We need the piston for a double-acting cylinder, 50 mm bore, up to 1.0 MPa from either side, one per unit and 3,000 units a year.

From the top: a 49 mm flat spacer presses on it, and a ring magnet, 47 x 35 x 4, lies directly under that spacer. A switch outside the barrel reads the magnet. The rod's 14 mm stud passes through with a 14 x 1.5 O-ring at the top face; 6 mm of piston is clamped. From below come a 24 mm washer 2.5 thick and an M12 nut 10.8 high.

Round it: a seal 50.6 x 41 x 2.4 and a split guide ring 50 x 47 x 4.8.

Below: a lifting spring, 32 mm outside, pushes up with 61 to 99 N. At the bottom of the stroke the piston lands on a rubber ring, 35.5 to 45 mm across. A 38 mm collar holds that ring down by its inner edge, and stands 1.5 mm higher than the ring. Raising air enters outside the ring.

The magnet's field has to reach a switch outside the barrel, so the piston is non-magnetic: 6061-T6, turned from bar with lands, grooves and stud bore in one chucking.

It is 49.4 mm across and 20 high. A 33 mm pocket, 14 deep, takes the spring, and the washer and nut (13.3 mm) fit inside it. This leaves the 6 mm that the stud clamps.

The guide ring sits low, from 2.5 to 7.5 mm, and the seal above it, from 9.5 to 12.65. The magnet lies round a 34.6 mm spigot, on a step 4.2 mm under the top face, so the spacer clamps the piston and not the brittle magnet.

At the bottom the pocket widens to 39 mm for 2.5 mm, which clears the collar. A slot across the lower face, 6 wide and 1.5 deep, lets air past the rubber ring, so the whole underside is pressed as soon as the valve opens.

The model, in CadQuery:

```python
"""Piston."""

import cadquery as cq

BORE = 50
LEAD, BREAK = 0.5, 0.3  # lead-in chamfers, large and small
SPRING_POCKET_D = 33
PISTON_D, PISTON_H, PISTON_POCKET, PISTON_MOUTH = 49.4, 20, 14, (39, 2.5)  # the mouth takes in the collar that holds the lower pad
AIR_SLOT = (6, 1.5)  # lets the air under the whole piston while this lies on its pad
WEAR_Z = 2.5
WEAR_W = 5
WEAR_GROOVE_D = 46.9
SEAL_Z = 9.5
SEAL_W = 3.15
SEAL_GROOVE_D = 41.1
MAGNET_D, MAGNET_T, MAGNET_PLAY = (35, 47), 4, 0.2
MAGNET_SEAT_R, MAGNET_SEAT_Z = MAGNET_D[0] / 2 - MAGNET_PLAY, PISTON_H - MAGNET_T - MAGNET_PLAY
STUD_D = 14
STUD_RING_D, STUD_RING_DEEP = 16.4, 2


def ring(inner, outer, z, height):
    return cq.Workplane("XY", origin=(0, 0, z)).circle(outer / 2).circle(inner / 2).extrude(height)


PISTON_OUT = [(PISTON_D / 2 - LEAD, 0), (PISTON_D / 2, LEAD), (PISTON_D / 2, MAGNET_SEAT_Z), (MAGNET_SEAT_R, MAGNET_SEAT_Z),
              (MAGNET_SEAT_R, PISTON_H - LEAD), (MAGNET_SEAT_R - LEAD, PISTON_H)]
PISTON_IN = [(STUD_RING_D / 2, PISTON_H), (STUD_RING_D / 2, PISTON_H - STUD_RING_DEEP), (STUD_D / 2, PISTON_H - STUD_RING_DEEP), (STUD_D / 2, PISTON_POCKET),
             (SPRING_POCKET_D / 2, PISTON_POCKET), (SPRING_POCKET_D / 2, PISTON_MOUTH[1] + LEAD), (SPRING_POCKET_D / 2 + LEAD, PISTON_MOUTH[1]),
             (PISTON_MOUTH[0] / 2, PISTON_MOUTH[1]), (PISTON_MOUTH[0] / 2, BREAK), (PISTON_MOUTH[0] / 2 + BREAK, 0)]

result = (
    cq.Workplane("XZ")
    .polyline(PISTON_OUT + PISTON_IN)
    .close()
    .revolve(360, (0, 0, 0), (0, 1, 0))
    .cut(ring(WEAR_GROOVE_D, BORE, WEAR_Z, WEAR_W))
    .cut(ring(SEAL_GROOVE_D, BORE, SEAL_Z, SEAL_W))
    .cut(cq.Workplane("XY").box(BORE, *AIR_SLOT, centered=(True, True, False)))
)
```
